A 10-way ribbon cable, 12.7 mm wide, has to cross live copper buses inside a voltage stabilizer. It needs a support that keeps it off them, up to 259 V.

The support hangs from an earthed steel tongue, 14 mm wide. Take the tongue's front face and lower edge as datum. Two M3 threads lie on its centre line, 6 and 16 mm above the edge. The buses cross behind the same line from 61 to 95 mm below the edge, 9.2 mm behind the face. Live screws stand in rows 12 mm to each side of the line. Their heads are 9.5 mm across, come within 3.2 mm of the face's plane, and must stay open to a screwdriver. Earthed metal has to keep 5.5 mm from live metal.

The ribbon is tied above the buses and again below them. It pulls with 1 N at most. 1,200 a year.

A steel strip here would carry earth to within √(1.25² + 3.2²) = 3.4 mm of the live screw heads, where 5.5 mm is required. The bridge is therefore glass-epoxy laminate, G10, sawn from strip and drilled in a jig.

It measures 131 × 12 × 3 mm. Of the length, 22 mm lies on the tongue and 109 mm hangs below it, which ends 14 mm past the buses and leaves room for the lower tie. At 12 mm wide it passes between the two rows of screws with 1.25 mm to each head, so a screwdriver reaches them with the bridge in place.

With a modulus of about 20 GPa, 1 N at the free end bends it by 109³ / (3 × 20,000 × 27) = 0.8 mm, small against the 9.2 mm to the buses.

Two M3 screws, 10 mm apart, keep it from swinging once they are tight. Until then the play in their 3.4 mm holes lets the lower end, 120 mm below them, stray by 120 × 0.4 / 10 = 4.8 mm to either side, more than the 1.25 mm to the live heads. The two M3 screws therefore stay slack until the tongue is mounted in front of the buses. Then the fitter, with the power off, holds the strip midway between the two rows and tightens both M3 screws. The ties go round the strip, so it needs no slots.

CAD program (FreeCAD, mm):

```python
"""Ribbon bridge. Carries the driver's ribbon over the live buses; y = 0 is its lower end."""

import FreeCAD as App
import Part
from FreeCAD import Vector

BRIDGE_W = 12
BRIDGE_T = 3
BRIDGE_Z = (90, 221)
BRIDGE_SCREW_Z = (205, 215)
CLEAR = {3: 3.4, 4: 4.5, 5: 5.5, 6: 6.6}

bridge = Part.makeBox(BRIDGE_W, BRIDGE_Z[1] - BRIDGE_Z[0], BRIDGE_T, Vector(-BRIDGE_W / 2, 0, 0))
for z in BRIDGE_SCREW_Z:
    hole = Part.makeCylinder(CLEAR[3] / 2, BRIDGE_T + 2, Vector(0, z - BRIDGE_Z[0], -1))
    bridge = bridge.cut(hole)

result = bridge
Part.show(result)
```
